This screw moves one jaw of a lathe chuck. It turns in place and must not travel. Distances are radii from the chuck's axis.
- Lies in a plain 32 mm bore, open at the chuck's bore (37.5) and at the rim (150).
- Drives a half nut on the jaw: left-hand, trapezoidal, 6 mm pitch, 26 mm inside and 33 mm at its roots, 78 mm long. The nut's inner end works between 19 and 79, and two thirds of it should stay in mesh.
- Held by a fixed tongue 13.7 mm thick, centred on 106, with a U-shaped seat 17.6 mm wide.
- Turned from the rim by a hand key with a 12 mm square whose flats are good for 18 mm.
- Worst load: 147 N m at the key, 29 kN along the axis, either way.
- Chips and coolant; greased by hand. 4,800 a year.

The screw needs hard flanks and shoulders around a core that can take torque, so it is 20MnCr5, turned from bar, case-hardened and ground, then blackened.

It is 100 mm long, from radius 45 to 145, so it stays 5 mm inside the rim. That leaves 52 mm of nut in mesh at both ends of the travel. The crests are 31.9 mm, 0.1 mm under the bore.

A neck 14 mm wide gives the tongue 0.3 mm of play. At 16 mm diameter its shear is 16 x 147,000 / (π x 16³) = 183 MPa. Its 0.8 mm corner radii clear the 17.6 mm seat. The thread is cut as one helix across the neck, so the nut passes from one part to the other.

The socket is 12.15 mm square and 18 mm deep, which leaves 3.9 mm from its corners to the thread root. The pilot hole goes 4 mm deeper for the broach's chips, and a countersunk mouth guides the key.

The model, in build123d:

```python
"""Operating screw. Along z from its inner end."""

from math import radians, tan
from build123d import *

thread_d, pitch, thread_depth, root_w, flank = 32, 6, 3.5, 2.1, 15
screw_l = 100
screw_r = 45
screw_play = 0.1
screw_chamfer = 3
centre_d = 5
neck_d, neck_w, neck_fillet, neck_chamfer = 16, 14, 0.8, 1.5
square, socket_play, socket_depth, pilot_d, pilot_depth = 12, 0.15, 18, 12.5, 22
mouth_d, mouth_angle = 18, 90
fork_r = 106
UP = (Align.CENTER, Align.CENTER, Align.MIN)
DOWN = (Align.CENTER, Align.CENTER, Align.MAX)


def thread_groove(root_r, open_r, turns):
    """A length of the trapezoidal groove about z, whose middle crosses +x at z = 0."""
    half = root_w / 2 + abs(open_r - root_r) * tan(radians(flank))
    with BuildPart() as groove:
        with BuildLine():
            Helix(pitch, pitch * turns, root_r, lefthand=True)
        with BuildSketch(Plane.XZ):
            Polygon((root_r, -root_w / 2), (open_r, -half), (open_r, half), (root_r, root_w / 2), align=None)
        sweep(is_frenet=True)
    return groove.part.moved(Pos(0, 0, -pitch * turns / 2) * Rot(0, 0, 180 * turns))


groove = thread_groove(thread_d / 2 - thread_depth, thread_d / 2 + 0.5, 1)
with BuildPart() as screw:
    Cylinder((thread_d - screw_play) / 2, screw_l, align=UP)
    chamfer(screw.edges().filter_by(GeomType.CIRCLE), screw_chamfer)
    with BuildSketch(Plane.XY.offset(fork_r - screw_r)):
        Circle(thread_d)
        Circle(neck_d / 2, mode=Mode.SUBTRACT)
    extrude(amount=neck_w / 2, both=True, mode=Mode.SUBTRACT)
    chamfer(screw.edges(Select.LAST).filter_by(GeomType.CIRCLE).group_by(SortBy.RADIUS)[-1], neck_chamfer)
    fillet(screw.edges().filter_by(GeomType.CIRCLE).group_by(SortBy.RADIUS)[0], neck_fillet)
    with Locations(*[(0, 0, z) for z in range(0, screw_l + pitch, pitch)]):
        add(groove, mode=Mode.SUBTRACT)
    Cone(centre_d / 2, 0, centre_d / 2 / tan(radians(30)), align=UP, mode=Mode.SUBTRACT)
    with Locations((0, 0, screw_l)):
        CounterSinkHole(pilot_d / 2, mouth_d / 2, pilot_depth, mouth_angle)
        Box(square + socket_play, square + socket_play, socket_depth, align=DOWN, mode=Mode.SUBTRACT)

result = screw.part
```
